The free end of a long screw, turning at up to 1,500 rpm, has to be steadied inside the hollow push tube that travels over it at 250 mm/s. A ball bearing of 42 mm outside diameter and 12 mm width already sits on the screw's tip; this part carries it in the tube's honed 55 mm bore. The screw's shoulder behind the bearing is 26 mm. With the tube fully out, its full bore begins only 5 mm behind the bearing's rear face. Air must pass through the open bearing as the tube moves. Some 600 a year are wanted.

Only the bearing should turn; this ring just slides along the steel tube. Phosphor bronze suits that rubbing pair, and the part is a plain turning job.

The outside is 54.7 mm, so it slides in the 55 mm bore with 0.3 mm of play and limits how far the screw's tip can whip. Behind the bearing is a 5 mm wall. A thicker one would stand out of the bore when the tube is fully extended.

That wall has a 37 mm hole, which clears the 26 mm shoulder and leaves a ring-shaped way for the air. The bearing drops in from the front against the wall, and a groove of 44.5 mm takes a circlip to keep it there. With 5 mm in front for the groove, the slider is 22 mm long. Both outer ends are chamfered by 1 mm.

CAD program (FreeCAD, mm):

```python
"""Tip slider."""

import FreeCAD as App
import Part
from FreeCAD import Vector

EDGE, LEAD_IN = 0.5, 1
CLIPS = {70: (73, 2.5, 6.2), 42: (44.5, 1.75, 4.1), 20: (19, 1.2, 2.6)}  # DIN 472 and 471: groove, thickness, width
CLIP_PLAY = 0.15
TIP_OD = 42
TIP_W = 12
SLIDER_WALL, SLIDER_BORE = 5, 37
PUSH_BORE = 55


def outline(profile):
    """The corners of a turned profile.
    It is given anticlockwise as (diameter, z), with a third size for a chamfer."""
    points, out = [Vector(p[0] / 2, 0, p[1]) for p in profile], []
    for k, (p, given) in enumerate(zip(points, profile)):
        if len(given) < 3:
            out.append(p)
            continue
        edge = given[2]
        back, on = (points[k - 1] - p).normalize(), (points[(k + 1) % len(points)] - p).normalize()
        out += [p + back * edge, p + on * edge]
    return out


def section(profile):
    """The face of a turned profile, to be revolved about Z."""
    corners = outline(profile)
    return Part.Face(Part.makePolygon(corners + corners[:1]))


def groove(face, floor, z, width):
    return [(face, z), (floor, z), (floor, z + width), (face, z + width)]


def clip_groove(size, z):
    return groove(size, CLIPS[size][0], z, CLIPS[size][1] + CLIP_PLAY)[::-1]


SLIDER_L = 2 * SLIDER_WALL + TIP_W
TIP_SLIDER = [
    (SLIDER_BORE, 0, EDGE), (PUSH_BORE - 0.3, 0, LEAD_IN), (PUSH_BORE - 0.3, SLIDER_L, LEAD_IN), (TIP_OD, SLIDER_L, EDGE),
    *clip_groove(TIP_OD, SLIDER_WALL + TIP_W), (TIP_OD, SLIDER_WALL), (SLIDER_BORE, SLIDER_WALL, 0.3)]

slider = section(TIP_SLIDER).revolve(Vector(0, 0, 0), Vector(0, 0, 1), 360)

result = slider
Part.show(result)
```
